- Working surface of an optical breadboard, and the upper face of a bonded sandwich.
- Datum: one corner of the 900 x 600 top. M6 holes at 25 pitch, 36 x 24, the first 12.5 from both edges.
- Users' screws are tightened to 4 N m and may pass right through; closed cups are glued to the underside round every hole, so that must be flat.
- Magnetic bases must hold anywhere.
- Up to 1,500 N on the board. Flat within 0.2 either way over 600 square once bonded.
- Wiped with isopropanol; water gets spilled.
- 300 a year, at no more than 300 dollars each.

Magnets and spills together point to ferritic stainless steel, so I take 430 sheet.

The 864 threads decide the cost. Milling them is estimated at 1,100 dollars, against 230 on a turret punch that also taps and parts the sheet in one clamping. Punching sets a limit: the 5 mm hole for an M6 tap should be at least 1.2 times the thickness, and 4 mm sheet gives 1.25.

The mouths are sunk to 6.5 by brushing, which keeps burrs below the working surface and leaves 3.75 of thread. At 4 N m the screw pulls about 3.3 kN. Over π × 6 × 3.75 × 0.75 = 53 mm² that is some 60 N/mm², which 430 bears easily.

The underside stays plain for the cups. Corners are R3, and edges are broken 0.3. The sheet is levelled after punching and tapping, as 864 punched holes bow it, then brushed and passivated.

The model, in CadQuery:

```python
"""Top skin, working surface up. The origin is the middle of the underside, not the corner that the brief measures from."""

import cadquery as cq

LENGTH = 900
WIDTH = 600
TOP_T = 4
SKIN_R, SKIN_CHAMFER = 3, 0.3
GRID, TABLE_THREAD = 25, 6  # table holes M6 at 25, tapped through the whole skin, for 4 N m and 22 of screw at most
TABLE_SINK = 6.5  # the mouths are sunk by brushing, as the turret can't countersink and tap one hole
COLUMNS, ROWS = LENGTH // GRID, WIDTH // GRID


skin = (
    cq.Workplane("XY")
    .box(LENGTH, WIDTH, TOP_T, centered=(True, True, False))
    .edges("|Z")
    .fillet(SKIN_R)
    .faces("<Z or >Z")
    .edges()
    .chamfer(SKIN_CHAMFER)
    .faces(">Z")
    .workplane(origin=(0, 0, TOP_T))
    .rarray(GRID, GRID, COLUMNS, ROWS)
    .cskHole(TABLE_THREAD, TABLE_SINK, 90)
)

result = skin
```
